The thigh of a show figure swings through 110° on a fixed, smooth shaft of 11.9 mm, and needs a bearing on its inner side. The thigh has a flat inner face with a 16 mm bore, 14.5 mm deep. Just 0.3 mm beyond the bore's end sits a brake drum on the same shaft, with a counterbore 16.5 mm wide and 3 mm deep facing the bore; the drum must stay roughly in line while the shaft is out. A soft rubber bellows begins 2 mm outside the thigh's face. The bearing carries part of a 1.2 kg leg and pedal forces of about 30 N, runs dry and indoors, and must be replaceable. Six are needed a year.

Running dry at low load suits acetal, and a round part at six a year is turned from rod. Over a 12 mm bore and 17 mm of length, 30 N is only 0.15 MPa.

The bore leaves 0.1 mm on the shaft, and the 15.95 mm outside slides into the thigh by hand. The body is longer than the thigh's bore on purpose: its nose enters the drum's counterbore by 2.2 mm and stops 0.8 mm short of the bottom. That holds the drum in line until the shaft is pushed through.

A 40 mm flange, 2 mm thick, fills the gap to the bellows and takes two screws 33 mm apart, so a worn bush comes out without pressing. Bore and nose are chamfered to lead the parts in.

CAD program (build123d, mm):

```python
"""Hip bush."""

from build123d import *

M3_CLEAR = 3.4
BUSH_D = 15.95
BUSH_BORE = 12
BUSH_L = 17
BUSH_FLANGE = (40, 2)
BUSH_SCREWS = [(0, -16.5), (0, 16.5)]
CUT = Mode.SUBTRACT
FAR = 500


def across(axis, at=0):
    """The sketch plane square to an axis: (y, z) for x, (x, z) for y, (x, y) for z."""
    return {"x": Plane.YZ.offset(at), "y": Plane.XZ.offset(-at), "z": Plane.XY.offset(at)}[axis]


def pad(axis, sketch, start, end, mode=Mode.ADD):
    """Extrudes a flat sketch along an axis, from start to end."""
    way = {"x": (1, 0, 0), "y": (0, 1, 0), "z": (0, 0, 1)}[axis]
    extrude([face.moved(across(axis, min(start, end)).location) for face in sketch.faces()], abs(end - start), dir=way, mode=mode)


def bosses(axis, spots, d, start, end, mode=Mode.ADD):
    with BuildSketch(mode=Mode.PRIVATE) as rounds:
        with Locations(*spots):
            Circle(d / 2)
    pad(axis, rounds.sketch, start, end, mode)


def holes(axis, spots, d, start=-FAR, end=FAR):
    bosses(axis, spots, d, start, end, CUT)


def turn(outside, inside=None):
    """Revolves a profile about z. Both lists of (r, z) run upward; a third number is the radius of the arc up to that point."""
    inside = inside or [(0, outside[0][1]), (0, outside[-1][1])]
    with BuildSketch(Plane.XZ, mode=Mode.PRIVATE) as section:
        with BuildLine():
            for side in (outside, inside):
                for a, b in zip(side, side[1:]):
                    RadiusArc(a[:2], b[:2], -b[2]) if len(b) > 2 else Line(a[:2], b[:2])
            for k in (0, -1):
                if outside[k][:2] != inside[k][:2]:
                    Line(outside[k][:2], inside[k][:2])
        make_face()
    revolve(section.sketch, Axis.Z)


HIP_BUSH = ([(BUSH_D / 2 - 0.5, -BUSH_L), (BUSH_D / 2, -BUSH_L + 0.5), (BUSH_D / 2, 0), (BUSH_FLANGE[0] / 2, 0), (BUSH_FLANGE[0] / 2, BUSH_FLANGE[1])],
            [(BUSH_BORE / 2, -BUSH_L), (BUSH_BORE / 2, BUSH_FLANGE[1] - 0.5), (BUSH_BORE / 2 + 0.5, BUSH_FLANGE[1])])

with BuildPart() as bush:
    turn(*HIP_BUSH)
    holes("z", BUSH_SCREWS, M3_CLEAR)

result = bush.part
```
